- Limits the swing of a sprung lamp's lower link both ways, and anchors the top of its spring.
- Datum: the link's pivot on the socket, whose upright plate has its face 1.65 mm behind it.
- Hung on the socket by a sheet tongue, 10 mm wide, folded through this piece 37.7 mm above the datum.
- Link: 3 mm wire, legs 25.4 mm apart between centres, 27 mm at 9 mm along, 32 mm clear at the widest. It slopes up from the datum, away from the plate, and swings from 48 down to 12 degrees above level.
- A clasp 0.8 mm thick wraps the legs from 15.5 to 24.5 mm along the link.
- A 50 N push or pull on the lamp loads it with 52 N at 48 degrees, if 23 mm along the link, and 200 N at 12 degrees, if 9 mm along.
- Spring: hook of 0.9 mm wire, pulling down toward the clasp with up to 13 N.
- Oily, wet; no adjustment at assembly.
- 50,000 a year.

Three jobs at one place suit one pressing, and then no stop needs setting at the bench. It is 0.8 mm high-strength steel strip, yield 700 MPa, folded in a progressive die, phosphated and japanned.

A bar 28 mm wide lies on the socket's plate, with a slot for the tongue. Two struts, 7 mm wide, lean out at 48 degrees. They meet the clasp over the wires square to the link, so they are pushed end-on.

Between them a 12 mm tie runs down through the link to a cross head. At 12 degrees the head catches both legs from below. The tie is 5.5 degrees off square to the link, so it is bent as well as pulled. The pull is only 200 / 9.6 = 21 MPa, but the side force, 34.5 mm from the tie's fold, gives 200 x 0.096 x 34.5 = 660 N mm there, and 660 / 1.28 = 516 MPa. Together that is 537 MPa. In strip of 415 MPa yield that is 29% too much, and the tie can take a set at its fold. So the strip is one of 700 MPa, which leaves 23% in hand, and of a grade that takes a fold of 0.8 mm inside radius. The head is 6 mm deep and loaded on edge, at 100 x 7.5 / 4.8 = 156 MPa. Its width of 31.4 mm overlaps the wires, yet passes the link's widest place.

At the top a bent lug has two eyes, through which the spring's hook is threaded.

CAD program (FreeCAD, mm):

```python
"""Link stop. Two struts butt on the lower link at rebound; a tie passes through the link, and its cross head catches it on a bump.

The origin is in the middle of the sheet, 23 mm above the link's pivot on the socket and 1.25 mm behind it; z is up, and the link runs toward -y.
"""

import FreeCAD as App
import Part
from FreeCAD import Vector
from math import cos, radians, sin, tan

BRACKET_T = 0.8  # steel strip of 700 MPa yield, for the tie's fold
LUG_R = 1.2
PLAY = 0.1
RUN, GAP = 0.15, 0.4  # play a side in pivots, and between stampings that pass each other
SLEEVE_W, SLEEVE_PITCH = 28, 46
WIRE_D = 3
LINK_DROOP = 48
BUMP = 36  # degrees that the links swing
SLEEVE_R = (WIRE_D + BRACKET_T) / 2 + RUN
HEM_W = 10
HEM_Z = 14.7
HEM_R = 0.85
STOP_TOP, STOP_BAR, STRUT_W, STRUT_AT = 17, 5.5, 7, 23  # rebound stop; how far along the lower link it bears
TIE_W, TIE_LEAN, TIE_HEAD_W, TIE_HEAD_L, TIE_AT = 12, 17.5, 31.4, 6, 9  # bump stop, nearly square to the link it catches
LUG_W, LUG_GAP, LUG_FOLD, LUG_EYE, LUG_END, EYE_D, EYE_PITCH = 12, 1, 75, 3.6, 3.4, 3.2, 4.8  # spring anchors

t = BRACKET_T


def polar(length, angle):
    return Vector(0, length * cos(radians(angle)), length * sin(radians(angle)))


def fillet_at(shape, point, radius):
    edge = min(shape.Edges, key=lambda e: e.CenterOfMass.distanceToPoint(point))
    return shape.makeFillet(radius, [edge])


def strip(width, bend, tip):
    """Sheet from the top of the plate to a bend, and on to its tip; the points are on its middle line, at x = 0."""
    start = Vector(0, 0, STOP_TOP)
    way = (tip - bend).normalize()
    turn = 1 if bend.z > STOP_TOP else -1
    out = Vector(0, way.z, -way.y) * turn  # square to the sheet, on the outside of the bend
    miter = (Vector(0, 1, 0) + out) * (t / 2 / (1 + out.y))
    edge, end = Vector(0, t / 2, 0), out * (t / 2)
    outer, inner = bend + miter, bend - miter
    outline = [start + edge, outer, tip + end, tip - end, inner, start - edge, start + edge]
    profile = Part.Face(Part.makePolygon(outline)).translated(Vector(-width / 2, 0, 0))
    sheet = profile.extrude(Vector(width, 0, 0))
    sheet = fillet_at(sheet, outer, LUG_R + t / 2)
    return fillet_at(sheet, inner, LUG_R - t / 2)


def link_point(droop, along, above):
    """A place on the lower link, from the middle of the link stop's plate."""
    return Vector(0, BRACKET_T - SLEEVE_R, -SLEEVE_PITCH / 2) + polar(along, 180 - droop) + polar(above, 90 - droop)


def finger(width, tip, lean):
    bend = Vector(0, 0, tip.z - tip.y / tan(radians(lean)))
    return strip(width, bend, tip)


butt = link_point(LINK_DROOP, STRUT_AT, WIRE_D / 2 + t)
neck = link_point(LINK_DROOP - BUMP, TIE_AT, -WIRE_D / 2 - PLAY)

stop = Part.makeBox(SLEEVE_W, t, STOP_BAR, Vector(-SLEEVE_W / 2, -t / 2, STOP_TOP - STOP_BAR))

strut = finger(STRUT_W, butt, LINK_DROOP)
struts = [strut.translated(Vector(side * (SLEEVE_W - STRUT_W) / 2, 0, 0)) for side in (-1, 1)]

tie = finger(TIE_W, neck, TIE_LEAN)
head = Part.makeBox(TIE_HEAD_W, t, TIE_HEAD_L, Vector(-TIE_HEAD_W / 2, -t / 2, -TIE_HEAD_L))
head.rotate(Vector(0, 0, 0), Vector(1, 0, 0), -TIE_LEAN)
head.translate(neck)

lug_setback = LUG_R * tan(radians(LUG_FOLD / 2))  # from the start of the bend to its sharp corner
lug_bend = Vector(0, 0, STOP_TOP + LUG_GAP + lug_setback)
lug_eye = lug_bend + polar(lug_setback + LUG_EYE, 90 + LUG_FOLD)
lug_tip = lug_eye + polar(LUG_END, 90 + LUG_FOLD)
lug = strip(LUG_W, lug_bend, lug_tip)

stop = stop.multiFuse(struts + [tie, head, lug])

# the spring's hook is threaded through both
eye_way = polar(1, LUG_FOLD)
for side in (-1, 1):
    eye = lug_eye - eye_way * t + Vector(side * EYE_PITCH / 2, 0, 0)
    stop = stop.cut(Part.makeCylinder(EYE_D / 2, 2 * t, eye, eye_way))

hem_h = HEM_R + t / 2 + PLAY / 2
stop = stop.cut(Part.makeBox(HEM_W + GAP, t, hem_h, Vector(-(HEM_W + GAP) / 2, -t / 2, HEM_Z - hem_h)))

result = stop.removeSplitter()
Part.show(result)
```
